The piece wanted here supports the rear ends of three planet pins in a robot joint's gearbox and ties them to the output flange. Depths run rearward from the flange's rear face.

- Flange: clearance holes for M3 screws on a 25 mm circle at 60°, 180° and 300°; the screws reach 4.7 deep.
- Front bearing: 30 mm bore, its inner ring ends at 1.3 and must be held from behind.
- Pins: 4 mm, 20 mm circle, at 0°, 120° and 240°, pressed in the flange, ending at 12.8. Planets are 15.55 across; with their washers they need 8.9 of length.
- Ring gear: tips 34.1 across, 1.3 to 8.6.
- Rear bearing: 30 mm bore, 8.8 to 12.8.
- Rotor hub: 11.4 across, turns in the centre from the rear up to 9.1.

Each pin carries 733 N at peak, the rear bearing 513 N. Grease must stay at the gears. -20 to 80 °C, 1,500 a year.

A plate for the pins has to reach the flange between the planets, so plate and three pillars are one piece. The pillars are stout, up to 14 mm wide and 8 mm deep at 8.9 mm long: half a pin's load bends them to well under 100 MPa, which 6061-T6 would stand too. 7075-T6 gives the short M3 threads more strength.

Pockets of 17 mm leave 0.7 mm round each planet. The outside is 32 mm, clear of the ring gear by about 1 mm. At the front the pillars step down to 29.99 mm and enter the front bearing by 1.3 mm: that centres the carrier, and the step shuts in the inner ring.

The rear journal is 30.01 mm, a light press. It is turned together with pilot and bore, so they share one axis.

The pin holes are 4.05 mm and bonded. Three pins already fixed in the flange would jam in tight holes here.

The 11.8 mm bore leaves 0.2 mm a side round the rotor hub over about 3 mm, a narrow gap that holds back grease without friction. Each pillar is tapped M3, 5.7 mm deep.

The part in OpenSCAD (millimetres):

```openscad
/* Planet carrier. Heights run forward: the flange's rear face, from which the depths are counted, is at z = 23.1, and the carrier's rear end at z = 10.3. */

$fn = 96;
eps = 0.01;

EDGE = 0.3;  // edge break and lead-in
LEAD_IN = 0.5;  // at seats that are entered blind
BEARING_GRIP = 0.01;  // k5 journals and N7 seats
SLIDE_PLAY = 0.01;
PITCH = 0.5;  // ISO metric coarse, M3
DRILL_POINT = 140;
HUB_REAR = 10.3;
PLANETS = 3;
PIN_CIRCLE = 20;
RING_FRONT = 21.8;
PLANET_PLAY = 0.1;
SHIM_T = 0.3;
WASHER_T = 1.5;
PIN_D = 4;
PIN_BED_D = 4.05;
OUTPUT_BEARING = [30, 37, 4];
CARRIER_BEARING = [30, 37, 4];  // 6706
NEEDLE_CAGE = [4, 7, 7];  // K4x7x7
FLANGE_CIRCLE = 25;
FLANGE_THREAD = 3;
CARRIER_SCREW_AT = 60;
CARRIER_D = 32;
CARRIER_FLOOR = 14.2;
CARRIER_TAPPED = 5.7;
SEAL_GAP = 0.2;  // a side, between the carrier's bore and the rotor's hub: a gap seal that keeps the grease in
POCKET_D = 17;  // planet pockets
PILLAR_R = 1;  // the corners between them
ROTOR_HUB_D = 11.4;
CARRIER_REAR = HUB_REAR;
CARRIER_SHOULDER = HUB_REAR + CARRIER_BEARING[2];
CARRIER_BORE = ROTOR_HUB_D + 2 * SEAL_GAP;
PLANET_FACE = NEEDLE_CAGE[2];
FLANGE_REAR = CARRIER_FLOOR + SHIM_T + PLANET_FACE + PLANET_PLAY + WASHER_T;

bore_r = CARRIER_BORE / 2;
journal_r = (CARRIER_BEARING[0] + BEARING_GRIP) / 2;
pilot_r = (OUTPUT_BEARING[0] - SLIDE_PLAY) / 2;
CARRIER_SECTION = [
    [bore_r, FLANGE_REAR],
    [bore_r, CARRIER_REAR + LEAD_IN],
    [bore_r + LEAD_IN, CARRIER_REAR],
    [journal_r - EDGE, CARRIER_REAR],
    [journal_r, CARRIER_REAR + EDGE],
    [journal_r, CARRIER_SHOULDER],
    [CARRIER_D / 2, CARRIER_SHOULDER],
    [CARRIER_D / 2, RING_FRONT],
    [pilot_r, RING_FRONT],  // the pilot in the output bearing
    [pilot_r, FLANGE_REAR - EDGE],
    [pilot_r - EDGE, FLANGE_REAR]
];

module on_circle(diameter, count, start = 0) {
    for (k = [0 : count - 1])
        rotate(start + k * 360 / count)
            translate([diameter / 2, 0])
                children();
}

function point_length(d) = d / 2 / tan(DRILL_POINT / 2);

// To the drill's tip, under a blind thread.
function drilled_depth(thread, tapped) =
    tapped + 1.6 * PITCH + point_length(thread - PITCH);

// The room of a tapped or reamed blind hole with the drilled hole under it, from z = 0 down.
module blind_hole(d, depth, core, tip) {
    rotate_extrude()
        polygon([
            [0, eps], [d / 2, eps], [d / 2, -depth], [core / 2, -depth],
            [core / 2, point_length(core) - tip], [0, -tip]
        ]);
}

module blind_thread(thread, tapped) {
    blind_hole(thread, tapped, thread - PITCH, drilled_depth(thread, tapped));
}

module carrier_pillars() {
    offset(r = PILLAR_R)
        offset(delta = -PILLAR_R)
            difference() {
                circle(d = CARRIER_D + 2 * EDGE);
                circle(d = CARRIER_BORE);
                on_circle(PIN_CIRCLE, PLANETS)
                    circle(d = POCKET_D);
            }
}

module pin_bed() {
    sink = PIN_D / 2 + EDGE;
    depth = sink - PIN_BED_D / 2;
    translate([0, 0, CARRIER_REAR - 1])
        cylinder(d = PIN_BED_D, h = CARRIER_FLOOR - CARRIER_REAR + 2);
    translate([0, 0, CARRIER_FLOOR - depth])
        cylinder(r1 = PIN_BED_D / 2, r2 = sink + eps, h = depth + eps);
}

difference() {
    rotate_extrude()
        polygon(CARRIER_SECTION);

    // Three pillars stand between the planets; they centre in the front bearing's inner ring, and shut it in.
    translate([0, 0, CARRIER_FLOOR])
        linear_extrude(FLANGE_REAR - CARRIER_FLOOR + eps)
            difference() {
                circle(r = CARRIER_D);
                carrier_pillars();
            }

    on_circle(PIN_CIRCLE, PLANETS)
        pin_bed();

    on_circle(FLANGE_CIRCLE, PLANETS, CARRIER_SCREW_AT)
        translate([0, 0, FLANGE_REAR])
            blind_thread(FLANGE_THREAD, CARRIER_TAPPED);
}
```
